One 8 mm vacuum hose has to feed four cups through 6 mm hoses on a glass-lifting frame. We need the junction. It sits on top of a 63.5 mm square steel beam. From the junction's centre, the beam has two M5 threads at 13 mm along and 17 mm across, in opposite corners: upper left and lower right, seen from above with the beam running left to right. The supply comes from straight above, and the cup hoses leave to all four sides. Every hose ends in a quick coupling with a G1/4 thread, 6 mm long, and a 17 mm hexagon that needs a flat to seal on. A leak here can drop a pane, so keep the number of joints down. Rain and dust. 80 a year.

To keep joints down, the junction is one solid block with nothing in it but drilled ways. Five G1/4 ports, one on top and one in each side, meet in the middle. Each is threaded 10 mm deep, so the 6 mm coupling seats on the face before it runs out of thread.

The block is 38.1 x 50.8 x 25.4 mm, milled from 6061-T6 aluminium. A side 25.4 mm high gives the 17 mm hexagon a full flat, and leaves 6 mm of wall above and below the port.

The two M5 screws go right through in 5.5 mm holes, in opposite corners. There they pass the nearest port with 3.7 mm of wall, and their heads stay clear of the coupling on top. The block is anodised against rain, with its threads and sealing faces masked.

CAD program (FreeCAD, mm):

```python
"""Distributor."""

import FreeCAD as App
import Part
from FreeCAD import Vector

CLEAR = {3: 3.4, 4: 4.5, 5: 5.5, 6: 6.6, 8: 9, 10: 11, 12: 13.5, 20: 21}
G14 = 13.16
G14_CORE = 11.8
PORT_DEPTH = 10
DISTRIBUTOR = (38.1, 50.8, 25.4)
DISTRIBUTOR_SCREWS = ((-13, 17), (13, -17))

w, h, deep = DISTRIBUTOR

DISTRIBUTOR_PORTS = [
    (Vector(w / 2, 0, deep / 2), Vector(1, 0, 0)),
    (Vector(-w / 2, 0, deep / 2), Vector(-1, 0, 0)),
    (Vector(0, h / 2, deep / 2), Vector(0, 1, 0)),
    (Vector(0, -h / 2, deep / 2), Vector(0, -1, 0)),
]
DISTRIBUTOR_INLET = (Vector(0, 0, deep), Vector(0, 0, 1))

part = Part.makeBox(w, h, deep, Vector(-w / 2, -h / 2, 0))

# Cross bores, from side to side
part = part.cut(Part.makeCylinder(G14_CORE / 2, w, Vector(-w / 2, 0, deep / 2), Vector(1, 0, 0)))
part = part.cut(Part.makeCylinder(G14_CORE / 2, h, Vector(0, -h / 2, deep / 2), Vector(0, 1, 0)))

# Threaded ports, and the inlet's bore down to the middle
for at, way in [*DISTRIBUTOR_PORTS, DISTRIBUTOR_INLET]:
    part = part.cut(Part.makeCylinder(G14 / 2, PORT_DEPTH, at, way * -1))
part = part.cut(Part.makeCylinder(G14_CORE / 2, deep / 2, Vector(0, 0, deep / 2)))

for x, y in DISTRIBUTOR_SCREWS:
    part = part.cut(Part.makeCylinder(CLEAR[5] / 2, deep, Vector(x, y, 0)))

result = part
Part.show(result)
```
